A plastic propeller blade is too thick to mould soundly in one go, so it gets a core, over which a skin of glass-filled nylon is moulded later. Design the core for the anticlockwise blade. From the pivot's axis, the finished blade runs 653 mm to its tip. Its round root is 40 mm across and 12 mm thick, with a 14 mm hole for a bronze bush. The blade is 12 mm deep at 50 mm out, 11.5 at 170, 9 at 330, 6.2 at 480 and 2 at the tip; its chord is 122 mm at 170 and 76.5 mm at 480. It follows a 380 mm pitch about a shaft 45 mm inside the pivot, plus 3.7 degrees, with 3.5 % camber. The core must stay centred while the skin flows round it. The spinning blade pulls on its pivot with about 6 kN. Volume: 20,000 a year.

The aim is to split the depth into layers that each cool without voids. The core takes 40 % of the blade's depth. Where the blade is 12 mm deep, that makes 4.8 mm of core between two skins of 3.6 mm.

It covers only the part of the chord where the section has at least half its full depth, and it stops at 480 mm. Further out the blade is thin enough to mould in one shot.

Core and skin are both PA6-GF30, so they bond and shrink alike. The core is injection-moulded from the root, which lays the glass along the blade, in line with the 6 kN pull.

At the pivot an eye 20 mm across stands the full 12 mm high, and six 3 mm pips in two rows reach both surfaces further out. The second mould grips these, which holds the core centred. A single row, in line with the eye, would let the flow roll the core about that line. At 170 mm the core reaches 44 mm behind its front pip, so 0.1 mm of play across a 3 mm pip would let the rear edge swing by 1.5 mm, where the skin is only 1.8 mm thick. The second row therefore stands near the rear edge: at 170, 330 and 460 mm out, and 25, 19 and 15 mm toward the trailing edge from the blade's lengthwise line through the pivot. At 170 mm the rows are 39 mm apart, so the same play lets the rear edge swing by only 0.1 mm. A disc 33 mm across and 5.6 mm thick ties the eye into the skin.

CAD program (build123d, mm):

```python
"""Spar CCW."""

import math
from functools import cache
from build123d import *

def tan(angle):
    return math.tan(math.radians(angle))


def polar(radius, angle):
    return radius * math.cos(math.radians(angle)), radius * math.sin(math.radians(angle))


def both_v(half):
    return [*half, *[(c[0], -c[1], *c[2:]) for c in reversed(half) if c[1]]]


def rect(u0, u1, v0, v1, radius=0):
    return [(u, v, radius) if radius else (u, v) for u, v in ((u0, v0), (u1, v0), (u1, v1), (u0, v1))]


DRAFT = 1.0  # moulded plastics
BLADE_PIVOT = 45
PROP_D, PROP_PITCH, ROOT_D, ROOT_T, BLADE_BUSH_D = 1397, 380, 40, 12, 14
BLADE_L = PROP_D / 2 - BLADE_PIVOT
BLADE_EDGE = 0.8
BLADE_CAMBER, BLADE_SET = 0.035, 3.7  # the set is the angle added to the pitch
BLADE_ROWS = [(9, 16.5, -16.5, 11.2, 0), (26, 19, -19, 11.6, 0), (50, 21, -23, 12, 0.3), (85, 27, -45, 12, 0.7), (125, 36, -74, 12, 0.9), (170, 40, -82, 11.5, 1), (205, 40, -80, 11, 1), (240, 39, -76, 10.5, 1), (285, 37, -71, 9.8, 1), (330, 35, -66, 9, 1), (380, 32.5, -60.5, 8.1, 1), (430, 30, -55, 7.2, 1), (480, 27, -49.5, 6.2, 1), (530, 24, -44, 5.2, 1), (570, 21.5, -39.5, 4.2, 1), (610, 18, -35, 3.2, 1), (BLADE_L, 9, -30, 2, 1)]
SPAR_END, SPAR_FROM, SPAR_SHARE = 480, 0.5, 0.4  # the spar lies where a section has half its depth or more, and takes this share of it
SPAR_EYE, SPAR_DISC, SPAR_PIPS = 20, (33, 5.6), [(170, 14), (330, 14), (460, 11), (170, -25), (330, -19), (460, -15)]  # two rows of pips, so that the flow can't roll the spar
SIDE = Plane.YZ
CUT, KEEP = Mode.SUBTRACT, Mode.INTERSECT


def at_x(x):
    return SIDE.offset(x)


def corner_arcs(corners):
    """For each corner (u, v) or (u, v, radius): where its rounding starts, its middle, its end and its centre."""
    arcs = []
    for before, corner, after in zip([corners[-1], *corners[:-1]], corners, [*corners[1:], corners[0]]):
        p = Vector(*corner[:2])
        if len(corner) < 3 or not corner[2]:
            arcs.append((p, None, p, None))
            continue
        a, b = (Vector(*before[:2]) - p).normalized(), (Vector(*after[:2]) - p).normalized()
        half, radius, inward = math.acos(a.dot(b)) / 2, corner[2], (a + b).normalized()
        centre = p + inward * (radius / math.sin(half))
        arcs.append((p + a * (radius / math.tan(half)), centre - inward * radius, p + b * (radius / math.tan(half)), centre))
    return arcs


def inset(corners, by):
    """The same outline, a wall's thickness further in."""
    points = [Vector(*c[:2]) for c in corners]
    sense = math.copysign(1, sum(a.cross(b).Z for a, b in zip(points, points[1:] + points[:1])))
    moved = []
    for before, p, after, corner in zip(points[-1:] + points[:-1], points, points[1:] + points[:1], corners):
        a, b = (p - before).normalized(), (after - p).normalized()
        q = p + Vector(-a.Y - b.Y, a.X + b.X) * (sense * by / (1 + a.dot(b)))
        moved.append((q.X, q.Y, *[max(r - by * math.copysign(1, a.cross(b).Z * sense), 0.5) for r in corner[2:]]))
    return moved


def outline(corners, plane=Plane.XY):
    """A closed sketch through corners (u, v) or (u, v, radius)."""
    arcs = corner_arcs(corners)
    with BuildSketch(plane) as sketch:
        with BuildLine():
            for (start, middle, end, _), following in zip(arcs, arcs[1:] + arcs[:1]):
                if middle is not None:
                    ThreePointArc(start, middle, end)
                if (following[0] - end).length > 1e-6:
                    Line(end, following[0])
        make_face()
    return sketch.sketch


def pad(corners, start, end, draft=0, plane=Plane.XY, mode=Mode.ADD):
    """Extrudes an outline from one level of the plane to another; with draft it narrows toward the end."""
    sketch = outline(corners, plane.offset(start))
    if draft:
        loft([sketch, outline(inset(corners, abs(end - start) * tan(draft)), plane.offset(end))], ruled=True, mode=mode)
    else:
        extrude(sketch, end - start, dir=plane.z_dir, mode=mode)


def pocket(corners, start, end, draft=0, plane=Plane.XY):
    pad(corners, start, end, draft, plane, CUT)


def bosses(centres, diameter, start, end, draft=0, plane=Plane.XY, mode=Mode.ADD):
    """Round bosses that have their diameter at the start and narrow toward the end."""
    length, standing = abs(end - start), (Align.CENTER, Align.CENTER, Align.MIN)
    with Locations(*[plane.location * Pos(u, v, start) * Rot(180 * (end < start), 0, 17) for u, v in centres]):
        if draft:
            Cone(diameter / 2, diameter / 2 - length * tan(draft), length, align=standing, mode=mode)
        else:
            Cylinder(diameter / 2, length, align=standing, mode=mode)


def holes(centres, diameter, start, end, draft=0, plane=Plane.XY):
    bosses(centres, diameter, start, end, draft, plane, CUT)


def turned(profile, plane=Plane.XY, centre=(0, 0), mode=Mode.ADD):
    """Revolves a profile of (radius, level) corners about the plane's normal."""
    place = plane.location * Pos(*centre) * Rot(0, 0, 17)
    revolve(outline(profile, Plane(place * Plane.XZ.location)), Axis(place.position, plane.z_dir), mode=mode)


MIDDLE = [(0, 0)]


def blade_slope(x, twist):
    return twist * (PROP_PITCH / (2 * math.pi * (x + BLADE_PIVOT)) + tan(BLADE_SET))


def blade_depth(angle, thick, twist):
    """From the nose at 0 to the tail at 180. It is greatest a fifth behind the nose, so that lift hardly twists the blade; at the root the section turns into an oval."""
    fullness = lambda c, s: s * (1 + c) ** (1.5 * twist)
    return BLADE_EDGE + (thick - BLADE_EDGE) * fullness(*polar(1, angle)) / max(fullness(*polar(1, a)) for a in range(45, 91, 5))


def aerofoil(x, lead, trail, thick, twist, first=0, last=180, share=1):
    """A cambered section with blunt edges, or a part of its chord and depth."""
    chord, slope, top, under = lead - trail, blade_slope(x, twist), [], []
    for k in range(13):
        angle = first + (last - first) * k / 12
        c, s = polar(1, angle)
        y = trail + chord * (1 + c) / 2
        for skin, side in ((top, 1), (under, -1)):
            skin.append((y, y * slope + BLADE_CAMBER * twist * chord * s * s + side * share * blade_depth(angle, thick, twist) / 2))
    with BuildSketch(at_x(x)) as section:
        with BuildLine():
            Spline(*top)
            Line(top[-1], under[-1])
            Spline(*reversed(under))
            Line(under[0], top[0])
        make_face()
    return section.sketch


@cache
def blade_form():
    with BuildPart() as part:
        loft([aerofoil(*row) for row in BLADE_ROWS])
        turned([(0, -ROOT_T / 2), (ROOT_D / 2 - 0.3, -ROOT_T / 2, 1), (ROOT_D / 2, 0), (ROOT_D / 2 - 0.3, ROOT_T / 2, 1), (0, ROOT_T / 2)], Plane.XY.rotated((0, 0, 180)))
        holes(MIDDLE, BLADE_BUSH_D, -ROOT_T, ROOT_T)
        pocket(rect(-ROOT_D, 0.15 - ROOT_D / 2, -5, 5), -5, 5)  # a flat for the gate
    return part.part


@cache
def spar_form():
    (d, t), eye, sections = SPAR_DISC, SPAR_EYE / 2, []
    for row in BLADE_ROWS:
        if row[0] <= SPAR_END:
            thick = [angle for angle in range(181) if blade_depth(angle, *row[3:]) > SPAR_FROM * row[3]]
            sections.append(aerofoil(*row, thick[0], thick[-1], SPAR_SHARE))
    with BuildPart() as part:
        loft(sections)
        turned(both_v([(0, ROOT_T / 2), (eye - 0.1, ROOT_T / 2), (eye, t / 2), (d / 2 - 0.1, t / 2), (d / 2, 0)]), Plane.XY.rotated((0, 0, 180)))
        for side in (-1, 1):  # a flat for the gate
            split(bisect_by=Plane((0.4 - d / 2, 0, 0), z_dir=(1, 0, side * tan(DRAFT))))
    return part.part


@cache
def make_spar_ccw():
    """The first of a blade's two shots, which keep its thick section free of voids. Eye and pips centre it in the second mould, and the pips' two rows keep it from rolling."""
    with BuildPart() as part:
        add(blade_form())
        bosses(SPAR_PIPS, 3, -30, 30, mode=KEEP)
        add(spar_form())
        holes(MIDDLE, BLADE_BUSH_D, -ROOT_T, ROOT_T)
    return part.part


result = make_spar_ccw()
```
